This is the first of two level links in a monitor arm. Its pivot at the pole end is the datum; the next pivot is 200 mm away.

At the datum it swings in a fork whose back wall is 15 mm from the pivot's axis and 38 mm wide, and it must reach at least 100° each way. The fork takes a bush 30 mm long and 10 mm across, upright through the link, with a nylon washer at each end. At the far end a second fork is welded on; its flat back is 19 mm short of the next pivot.

The screen's 80 N hangs up to 478 mm from the datum, so 38 N m of bending. With the second link at right angles there is 22 N m of twist. Allow half as much again. The screen should stay level, and the arm light. 100,000 a year.

Twist and weight together call for a closed section. I use welded S235 tube, 30 x 15 x 1.5 mm, on edge: 30 mm matches the bush. Under 22 N m it turns about 0.3° over its length, where a 30 x 4 mm flat bar of similar weight would turn 5°.

The weakest place is the pivot, where 10 mm holes cut the top and bottom walls. About 450 mm³ is left there, so 38 N m makes 85 MPa, and 128 MPa in the overload, against 235.

The tube is sawn square to 193 mm. It runs 12 mm past the pivot, and its corners then swing on a radius of 14.2 mm, inside the 15 mm to the fork's back wall. At 15 mm wide it swings 110° before its side meets the wall's edge.

Both walls are drilled in one pass, so the bush stands upright. The other end stays plain for the weld, and the link is coated together with its fork.

CAD program (OpenSCAD, mm):

```openscad
// Inner link.

$fn = 96;

STRAP = 4;
INNER_L = 200;
LINK_H = 30;
LINK_W = 15;
LINK_R = 3;
LINK_END = 12;
LINK_WALL = 1.5;
BUSH_SEAT = 10;
FORK_REACH = 15;
INNER_LINK_LENGTH = LINK_END + INNER_L - FORK_REACH - STRAP;
INNER_LINK_PIVOTS = [0];

eps = 0.01;

module rounded_rect(w, h, r) {
    offset(r = r)
        square([w - 2 * r, h - 2 * r], center = true);
}

module link(length, pivots) {
    difference() {
        // tube
        translate([LINK_END - length, 0, 0])
            rotate([90, 0, 90])
                linear_extrude(length)
                    rounded_rect(LINK_W, LINK_H, LINK_R);

        // bore
        translate([LINK_END - length - eps, 0, 0])
            rotate([90, 0, 90])
                linear_extrude(length + 2 * eps)
                    rounded_rect(LINK_W - 2 * LINK_WALL, LINK_H - 2 * LINK_WALL, LINK_R - LINK_WALL);

        // seats
        for (x = pivots)
            translate([x, 0, 0])
                cylinder(d = BUSH_SEAT, h = 2 * LINK_H, center = true);
    }
}

link(INNER_LINK_LENGTH, INNER_LINK_PIVOTS);
```
